Design the carrying handle of a round wash basin, 300 mm across, in which a floor mop robot stands. It swings on two fixed pins on the basin's x axis, 60 mm above its underside. Each pin is 6 mm round with upright flats 3 mm apart, and crosses a gap from 134.2 to 138.8 mm off centre; the collar below is open for 14.5 mm either side of the pin.

Folded, the handle lies round the front half in a groove from 134.4 to 141.5 mm radius with its floor at 53.5 mm. At the front a 63.4 mm wide seat at that height runs out until the collar slopes away at 146 mm. Upright, it carries 25 N in one hand, and the full basin must not tip; it must still fold again easily. The empty basin also hangs from a 4 mm hook. It lives with water and detergent, and we need 100,000 a year.

The hard part is a handle that turns freely yet locks upright under load. The fixed pins have flats, so each end gets a keyhole: a 6.3 mm eye in which the bail turns, and a 3.2 mm slot along its tail. Upright, the slot lines up with the flats. The load lifts the bail 6 mm, the pins enter the slots, and the basin can't swing. Pressed down, the bail folds again.

PP is tough and indifferent to detergent, and injection moulding forms the keyholes with slides. The flat straps at the pivots are 3.4 mm thick in the 4.6 mm gap. Each pin carries 12.5 N, so the slot's end sees 12.5/(3 × 3.4) = 1.2 MPa.

Between the straps runs a band 11 mm high and 3.4 mm thick. It leans outward toward its foot, which widens the section against the pull of the hand. A 62 mm tab reaches out to 146 mm radius for the fingers, and a 5.2 mm hole takes the hook.

The model, in build123d:

```python
"""Bail."""

from math import dist
from build123d import *

DRAFT = 0.75
BASIN_R = 132
COLLAR_R = 150
GROOVE_Z = 53.5
BAIL_Z, BAIL_H, BAIL_T, BAIL_TAIL = 60, 11, 3.4, 9  # the pivots lie on the basin's x axis
BAIL_TOP_R, BAIL_FOOT_R, STRAP_X, STRAP_T, STRAP_Y = 134.6, 141, 134.8, 3.6, -26
BAIL_TAB_W = 62
BAIL_TAB_R = 146
BAIL_HOLE_D = 5.2
BAIL_HOLE_Z = 60.6
BAIL_PIN_D = 6
BAIL_PIN_T = 3
BAIL_LOCK = 6
ABOVE = (Align.CENTER, Align.CENTER, Align.MIN)


def anticlockwise(points):
    area = sum(a[0] * b[1] - b[0] * a[1] for a, b in zip(points, [*points[1:], points[0]]))
    return list(points) if area > 0 else list(points)[::-1]


def outline(points, plane=Plane.XY):
    """A closed sketch through the points; a third number rounds that corner."""
    with BuildSketch(plane) as sketch:
        Polygon(*[p[:2] for p in anticlockwise(points)], align=None)
        for x, y, radius in (p for p in points if len(p) == 3):
            fillet(sketch.vertices().sort_by_distance((x, y, 0))[0], radius)
    return sketch.sketch


def turned(section, mode=Mode.ADD, start=0, arc=360):
    """Revolves a section of (radius, height) points about z."""
    return revolve(outline(section, Plane.XZ.rotated((0, 0, start))), Axis.Z, arc, mode=mode)


def drafted(plan, root, tip, mode=Mode.ADD, draft=DRAFT):
    """Extrudes a sketch, or an outline of points, from its root to its tip, narrowing by the draft."""
    with BuildPart() as upright:
        extrude(plan if isinstance(plan, Sketch) else outline(plan), abs(tip - root), taper=draft)
    solid = upright.part if tip > root else upright.part.mirror(Plane.XY)
    return add(solid.moved(Pos(0, 0, root)), mode=mode)


def rod(a, b, d, mode=Mode.ADD):
    """A cylinder from point a to point b."""
    with Locations(Plane(a, z_dir=Vector(b) - Vector(a))):
        return Cylinder(d / 2, dist(a, b), align=ABOVE, mode=mode)


def keyhole(x):
    """An eye in which the bail turns, and a slot along its tail that the pin's flats enter when it is lifted upright.
    Pressed down, it folds again"""
    half = BAIL_PIN_T / 2 + 0.1
    with BuildSketch(Plane((x, 0, BAIL_Z), (0, 1, 0), (1, 0, 0))) as hole:
        with Locations((BAIL_LOCK / 2, 0)):
            SlotCenterToCenter(BAIL_LOCK, BAIL_PIN_D)
        Rectangle(4 * BAIL_LOCK, 2 * half, mode=Mode.INTERSECT)
        Circle(BAIL_PIN_D / 2 + 0.15)
        Polygon((0, -half - 1.4), (3.5, -half), (3.5, half), (0, half + 1.4), align=None)  # lead-in
    return hole.sketch


top, foot = BAIL_Z + BAIL_H / 2, BAIL_Z - BAIL_H / 2
with BuildPart() as bail:
    turned([(BAIL_TOP_R, top, 0.8), (BAIL_TOP_R + BAIL_T, top, 1.2), (BAIL_FOOT_R, foot), (BAIL_FOOT_R - BAIL_T, foot)],
           start=180, arc=180)
    with BuildPart():  # finger tab, which lies on the collar
        turned([(BAIL_TOP_R + BAIL_T + 0.4, top - 2), (BAIL_FOOT_R - 0.5, foot + 1.6, 6), (BAIL_TAB_R - 0.1, GROOVE_Z + 1.4, 0.8),
                (BAIL_TAB_R, GROOVE_Z), (BAIL_FOOT_R - 1.6, GROOVE_Z)], start=250, arc=40)
        half = BAIL_TAB_W / 2
        drafted([(-half, 0), (-half, 3.6 - BAIL_TAB_R, 3), (-half + 8, -BAIL_TAB_R - 2), (half - 8, -BAIL_TAB_R - 2),
                 (half, 3.6 - BAIL_TAB_R, 3), (half, 0)], GROOVE_Z - 1, top, Mode.INTERSECT)
    # flat straps at the pivots
    for side in (1, -1):
        x0, x1, mid = side * STRAP_X, side * (STRAP_X + STRAP_T), side * 0.08
        with BuildPart():
            extrude(outline([(x0 + 2 * mid, foot), (x1, foot), (x1 - 2 * mid, top - 0.1), (x0, top - 0.1)], Plane.XZ),
                    -STRAP_Y + BAIL_TAIL, both=True)
            extrude(outline([(STRAP_Y, foot - 0.1), (BAIL_TAIL + BAIL_H / 2, foot - 0.1, BAIL_H / 2),
                             (BAIL_TAIL + BAIL_H / 2, top + 0.1, BAIL_H / 2), (STRAP_Y, top + 0.1)], Plane.YZ),
                    COLLAR_R, both=True, mode=Mode.INTERSECT)
            turned([(0, top + 1), (BAIL_TOP_R + BAIL_T + 1.6, top + 1), (BAIL_FOOT_R - 0.2, foot - 1), (0, foot - 1)],
                   Mode.INTERSECT)
        extrude(outline([(x1 + mid, foot - 1), (x1 - 1.2 * mid, top + 1), (side * COLLAR_R, top + 1), (side * COLLAR_R, foot - 1)],
                        Plane.XZ), COLLAR_R, both=True, mode=Mode.SUBTRACT)
        extrude(keyhole(x0), 2 * STRAP_T, both=True, mode=Mode.SUBTRACT)
    rod((0, -BASIN_R, BAIL_HOLE_Z), (0, -COLLAR_R, BAIL_HOLE_Z), BAIL_HOLE_D, Mode.SUBTRACT)  # hanging hole

result = bail.part
```
